The body of a hand-turned water valve, behind the rear panel of a benchtop vacuum pump. It turns a condenser's cooling water on and off.

Depths are from the panel's inner face, on the plug's axis; x is to the right and y up, seen from outside.

- Panel: 3.4 mm holes at x = 5, y = ±12, for M3 screws.
- Plug: 11.96 mm across, reaching 21.7 mm deep. Its O-ring, 1.5 mm thick on a 9.5 mm groove floor, sits 3.5 mm deep.
- Inlet: hose of 6 mm bore with a spring clamp, on the axis from behind.
- Outlet: towards −x, 13 mm deep. A PTFE seat, 8.9 mm across, is pressed on the plug, through an O-ring, by an M10×1 hose tail. The tail's stud is 8 mm long and must end 9 mm from the axis. Its copper sealing ring is 13.5 mm across and 1 mm thick.

Water reaches 1 bar and 30 °C. Turning takes up to 0.5 N m. Yearly need: 4,000.

Most of this part is round about the plug's axis, so I turn it from brass bar, barb and bore included. Only the outlet, its flat and the fixing holes need the mill. Brass stands the water and holds its threads under the steady push of the hose tail, where plastic would creep.

The bore is 12 mm and 22 mm deep, which leaves the plug 0.02 mm a side and 0.3 mm at the floor. It squeezes the O-ring from 1.5 to 1.25 mm, or 17%. The mouth opens to 12.8 mm so that the ring slides in uncut.

With its sealing ring, the hose tail enters 7 mm, so its face must lie 9 + 7 = 16 mm from the axis. On a 36 mm body that gives a flat 16.5 mm wide, enough for the 13.5 mm ring. The 9 mm outlet hole is the tapping size for M10×1 and also guides the seat.

The M3 holes lie 13 mm from the axis, with 5.5 mm of brass towards the bore and 3.5 mm outside.

CAD program (CadQuery, mm):

```python
"""Valve body."""

import cadquery as cq

HOSE = 6
BORE, BARB_L, TOOTH = 4, 13, 4
VALVE_D, VALVE_L, VALVE_BORE, VALVE_DEEP, VALVE_PORT, VALVE_FLAT = 36, 26, 12, 22, 13, 16
VALVE_SCREWS = [(5, 12), (5, -12)]
TAIL_THREAD = 10
TAIL_TAPPED = 9
VALVE_SEAT_D = TAIL_THREAD - 1


def turned(*outline):
    """A solid of revolution about Z, from (radius, z) corners."""
    return cq.Workplane("XZ").polyline(outline).close().revolve(360, (0, 0, 0), (0, 1, 0))


def barb(root, way, hose=HOSE, length=BARB_L):
    """The outline of a hose barb, from its root to its tip."""
    teeth = [p for s in range(1, length, TOOTH) for p in ((hose / 2, s), (hose / 2 + 0.5, s + 0.6))]
    return [(r, root + way * s) for r, s in [(hose / 2, 0), *teeth, (hose / 2, length)]]


VALVE_OUTLINE = [*barb(-VALVE_L, -1)[::-1], (VALVE_D / 2 - 1, -VALVE_L), (VALVE_D / 2, 1 - VALVE_L)]
VALVE_ROOM = [(VALVE_BORE / 2 + 0.4, 0), (VALVE_BORE / 2, -1.2), (VALVE_BORE / 2, -VALVE_DEEP)]
VALVE_TAPPED = 8

# z = 0 lies on the panel; water enters along the axis and leaves at the side
body = turned(*VALVE_OUTLINE, (VALVE_D / 2, 0), *VALVE_ROOM, (BORE / 2, -VALVE_DEEP), (BORE / 2, -VALVE_L - BARB_L))
flat = cq.Workplane("YZ", origin=(-VALVE_FLAT, 0, 0)).rect(2 * VALVE_D, 2 * VALVE_D).extrude(-VALVE_D)
body = body.cut(flat)

port = cq.Workplane("YZ", origin=(-VALVE_FLAT, 0, -VALVE_PORT))
body = body.cut(port.circle(TAIL_THREAD / 2).extrude(TAIL_TAPPED))
body = body.cut(port.circle(VALVE_SEAT_D / 2).extrude(VALVE_FLAT))

screws = cq.Workplane("XY").pushPoints(VALVE_SCREWS)
body = body.cut(screws.circle(3 / 2).extrude(-VALVE_TAPPED))
body = body.cut(screws.circle(2.5 / 2).extrude(-VALVE_TAPPED - 2))

result = body
```
